This lever sits on a robot's elbow shaft and passes a levelling motion from one link to another, so that the gripper stays horizontal.

From the elbow axis, with x to the rear and y up:
- It turns on a double-row angular contact bearing, 20 x 42 x 16 mm, whose outer ring must not creep as the load reverses.
- Rear link: pivot at (124.3, 100.7). Its middle plane is 26 mm outside the bearing's middle.
- Top link: pivot at (0, 120). Its middle plane is 51 mm inside.
- Both pivots are 15 mm pins, which need a firm seat about 15 mm long and a face to clamp on.
- Each link pulls or pushes with up to 0.6 kN.
- The upper arm passes 8 mm inside the plate's inner face.
- 0 to 40 °C. One per robot, 30 a year.

The links pull on opposite sides of the plate, so besides turning it they tilt it, by up to 0.6 kN x (51 + 26) mm = 46 N m. That load reverses at every stroke and works at the bearing seat.

So the seat is made 0.02 mm under the ring's 42 mm. In aluminium, about 0.01 mm of that would be lost at 40 °C, because it grows more than the steel ring. C45 keeps the grip. The seat is 16 mm deep and ends in a 4 mm lip, which takes the ring's thrust.

A thickness of 20 mm holds the bearing and gives both 15 mm pins a full seat. The outline is a V: 27 mm radius round the bearing, 20 mm round each pin, and a notch between the two arms to save weight.

It is milled from plate. Seat and pin holes are finished in one set-up, because their spacing sets how level the gripper stays. Nickel plating protects it.

CAD program (CadQuery, mm):

```python
"""Elbow plate."""

import math
import cadquery as cq

LEAD = 0.5  # lead-in chamfer of seats and spigots
PLATE_TIGHT = 0.02
BEARINGS = {"3004": (20, 42, 16, 27)}  # ISO 15: bore, outside, width, inner ring
LEVEL = 120
ANCHOR = 160
ANCHOR_ANGLE = 39
ARM_T = 20
FORE_R = 27
LOBE_R = 20
PIN_D = 15
PLATE_LIP = ARM_T - BEARINGS["3004"][2]


def polar(length, angle, start=(0, 0)):
    return (start[0] + length * math.cos(math.radians(angle)), start[1] + length * math.sin(math.radians(angle)))


def lobed(circles):
    """A closed outline that runs anticlockwise round circles (x, y, r); a negative radius is a hollow."""
    following = circles[1:] + circles[:1]
    ways = [math.degrees(math.atan2(b[1] - a[1], b[0] - a[0]) - math.acos((a[2] - b[2]) / math.dist(a[:2], b[:2]))) for a, b in zip(circles, following)]
    sketch = cq.Workplane("XY").moveTo(*polar(circles[0][2], ways[-1], circles[0]))
    for k, (a, b) in enumerate(zip(circles, following)):
        before, after = ways[k - 1], ways[k]
        turn = (after - before) % 360 - 360 * (a[2] < 0)
        sketch = sketch.threePointArc(polar(a[2], before + turn / 2, a), polar(a[2], after, a))
        sketch = sketch.lineTo(*polar(b[2], after, b))
    return sketch.close()


pivot = polar(ANCHOR, ANCHOR_ANGLE)
result = (
    lobed([(0, 0, FORE_R), (*pivot, LOBE_R), (34, 71, -10), (0, LEVEL, LOBE_R)])
    .extrude(ARM_T)
    .faces(">Z")
    .workplane(origin=(0, 0, ARM_T))
    # a double-row angular contact bearing takes the tilt from the two links
    .cboreHole(BEARINGS["3004"][1] - 6, BEARINGS["3004"][1] - PLATE_TIGHT, ARM_T - PLATE_LIP)
    .pushPoints([pivot, (0, LEVEL)])
    .hole(PIN_D)
    # lead-ins at the mouths of the seat and the pin holes
    .faces(">Z")
    .edges("%CIRCLE")
    .filter(lambda e: e.IsClosed())
    .chamfer(LEAD)
)
```
